Outlet of a 10 litre disinfectant tank, through which staff empty it by hand within 15 minutes.

Datum: the tank's outer wall, on the outlet's axis.
- The tank is polyethylene, 4 mm thick, with a Ø12.2 hole. The wall is flat for at least 12 mm round the axis.
- The inside floor lies 4 mm below the axis; the tank should empty to that level. Liquid stands up to 230 mm deep.
- A channel in the floor, the sump, dips 13 mm deeper and runs up to the outlet. The outlet sits on the sump's end wall, which reaches 21 mm below the axis.
- A silicone hose, 11 mm bore and 16 outside, leads on to a valve, whose tail begins 36 mm from the wall on the same axis.
- Dilute hydrogen peroxide, always wetted. No leak is allowed at the wall.
- 300 a year.

Polyethylene welds only to polyethylene, so I turn the stub from HDPE bar and spin weld it to the tank. That avoids a seal and a nut inside. At 300 a year a mould isn't worth it.

The flange is Ø22 and 3 mm thick, and stays within the flat. Outside the hole it leaves a weld ring of 0.785 × (22² − 12.2²) = 263 mm². A Ø12 pilot, 3 mm long, centres it in the wall while it spins.

The bore is 8 mm, so its lowest line is exactly level with the tank's floor. If half the ideal flow gets through, 10 litres take about 7 minutes.

The tail is Ø12, which stretches the 11 mm hose a little, with one barb of Ø13.2 near its tip and plain length behind it for a clip. It ends 25 mm from the wall, so 11 mm of free hose is left before the valve and flexes instead of loading the weld.

The part in OpenSCAD (millimetres):

```openscad
// Drain pipe. A stub that is spin welded to the sump's end; a hose keeps the valve's loads off the weld.

$fn = 96;

TANK_WALL = 4;
DRAIN_D = 22;
DRAIN_BORE = 8;
NOZZLE_D = 12;
SPIGOT_L = 22;
PORT_T = 3;
BARB = 0.6;
BARB_L = 5;

// The outside of a hose tail, from its tip to the back of its barb.
function barbed(d, tip) = [
    [d / 2 - 0.5, tip],
    [d / 2 + BARB, tip - (BARB_L - 1)],
    [d / 2 + BARB, tip - BARB_L],
    [d / 2, tip - BARB_L]
];

PORT_TIP = PORT_T + SPIGOT_L;

// A port from its tip to the pilot that stands in the wall.
function port_line(tip, d, flange, pilot) = [
    each tip,
    [d / 2, PORT_T],
    [flange / 2, PORT_T],
    [flange / 2, 0],
    [d / 2, 0],
    [d / 2, -pilot]
];

DRAIN_PILOT = TANK_WALL - 1;
DRAIN_LINE = port_line(barbed(NOZZLE_D, PORT_TIP), NOZZLE_D, DRAIN_D, DRAIN_PILOT);

rotate_extrude()
    polygon([
        [DRAIN_BORE / 2, PORT_TIP],
        each DRAIN_LINE,
        [DRAIN_BORE / 2, -DRAIN_PILOT]
    ]);
```
